The rotary table of a wafer scriber turns on this fixed pivot, which also brings vacuum (200 mbar absolute) up to the chuck through a passage of at least 2.5 mm. Heights count from the underside of the 6 mm carrier plate that holds it, which has a Ø20 mm hole and three M4 threads on a Ø33 mm circle: two bronze bushes of 20 mm bore turn on the pivot at 10 to 18 and 19 to 27 mm, the upper one airtight; a wave washer above them must be kept at 27 to 28 mm, where it presses with 23 N, under an M16 × 0.75 ring nut 4.5 mm high; and the chuck closes the space at 38.5 mm. An M5 hose fitting screws in from below. Yearly need: 40.

One part has to be axle, hose connection and clamp, so everything sits on one axis and is turned in one chucking: journal, shoulder, seal groove and thread.

- **Journal:** Ø19.96, which leaves 0.04 mm of play in the bushes. Stainless 303 runs well on bronze and needs no coating that would change the fit.
- **Seal:** a groove of Ø17.5, 2 mm wide, at 22 to 24 mm, inside the upper bush. A 1.5 mm O-ring has (20 − 17.5) / 2 = 1.25 mm there, a squeeze of 17%.
- **Shoulder at 28 mm:** the nut is tightened against it, so the wave washer always keeps its 1 mm and its 23 N, however hard the fitter pulls.
- **Passage:** 4.2 mm right through. That is also the core size of the M5 thread below, so one drill serves both.
- **Flange:** Ø44 × 5, under the carrier, with three holes for M4 screws. It stays clear of everything that turns.

The part in CadQuery (millimetres):

```python
"""Hollow pivot. z = 0 under the carrier. The vacuum rises through it"""

import math
import cadquery as cq

CLEAR = {2: 2.4, 2.5: 2.9, 3: 3.4, 4: 4.5, 5: 5.5, 6: 6.6}
SHAFT_Z = 134
HOUSING_R = 23
CARRIER_T = 6
CARRIER_TOP = SHAFT_Z + HOUSING_R
DISC_TOP = 169
PIVOT_D = 20
PIVOT_FLANGE_D, PIVOT_FLANGE_T, PIVOT_PCD = 44, 5, 33
THRUST_T = 1
CHUCK_T = 9
CHUCK_TOP = 195
INDEX_LOW, INDEX_TOP = DISC_TOP + THRUST_T, CHUCK_TOP - CHUCK_T
INDEX_WEB, WAVE_H = 8, 1  # the index plate's floor, and the wave washer on it
PIVOT_SCREWS = (90, 210, 330)
SEAL_Z, PIVOT_NUT_Z = INDEX_LOW + INDEX_WEB / 2, INDEX_LOW + INDEX_WEB + WAVE_H
PIVOT_SEAL, PIVOT_NECK, PIVOT_TOP = (z - CARRIER_TOP + CARRIER_T for z in (SEAL_Z, PIVOT_NUT_Z, INDEX_TOP - 2))
PIVOT_THREAD, FINE_RELIEF = 16, 1.2
PIVOT_BORE, PIVOT_PORT = 4.2, 7
SEAL_GROOVE = (17.5, 2)  # for an O-ring 17 x 1.5


def radial(angle, radius=1):
    return radius * math.cos(math.radians(angle)), radius * math.sin(math.radians(angle))


def about(half, middle=0):
    return middle - half, middle + half


def turned(*rows, bore=0):
    """Revolves rows of (diameter, z) about the z axis."""
    points = [(bore / 2, rows[0][1]), *((d / 2, z) for d, z in rows), (bore / 2, rows[-1][1])]
    return cq.Workplane("XZ").polyline(points).close().revolve(360, (0, 0, 0), (0, 1, 0))


d, (low, high), relief = PIVOT_D - 0.04, about(SEAL_GROOVE[1] / 2, PIVOT_SEAL), PIVOT_THREAD - FINE_RELIEF
pivot = turned(
    (PIVOT_FLANGE_D, -PIVOT_FLANGE_T), (PIVOT_FLANGE_D, 0), (d, 0), (d, low), (SEAL_GROOVE[0], low), (SEAL_GROOVE[0], high), (d, high),
    (d, PIVOT_NECK - 0.5), (d - 0.5, PIVOT_NECK), (relief, PIVOT_NECK), (relief, PIVOT_NECK + FINE_RELIEF), (PIVOT_THREAD, PIVOT_NECK + FINE_RELIEF),
    (PIVOT_THREAD, PIVOT_TOP - 0.5), (PIVOT_THREAD - 1, PIVOT_TOP), bore=PIVOT_BORE)

port = cq.Workplane("XY", origin=(0, 0, -PIVOT_FLANGE_T)).circle(5 / 2).extrude(PIVOT_PORT)
screws = (
    cq.Workplane("XY")
    .pushPoints([radial(angle, PIVOT_PCD / 2) for angle in PIVOT_SCREWS])
    .circle(CLEAR[4] / 2)
    .extrude(-PIVOT_FLANGE_T)
)

result = pivot.cut(port).cut(screws)
```
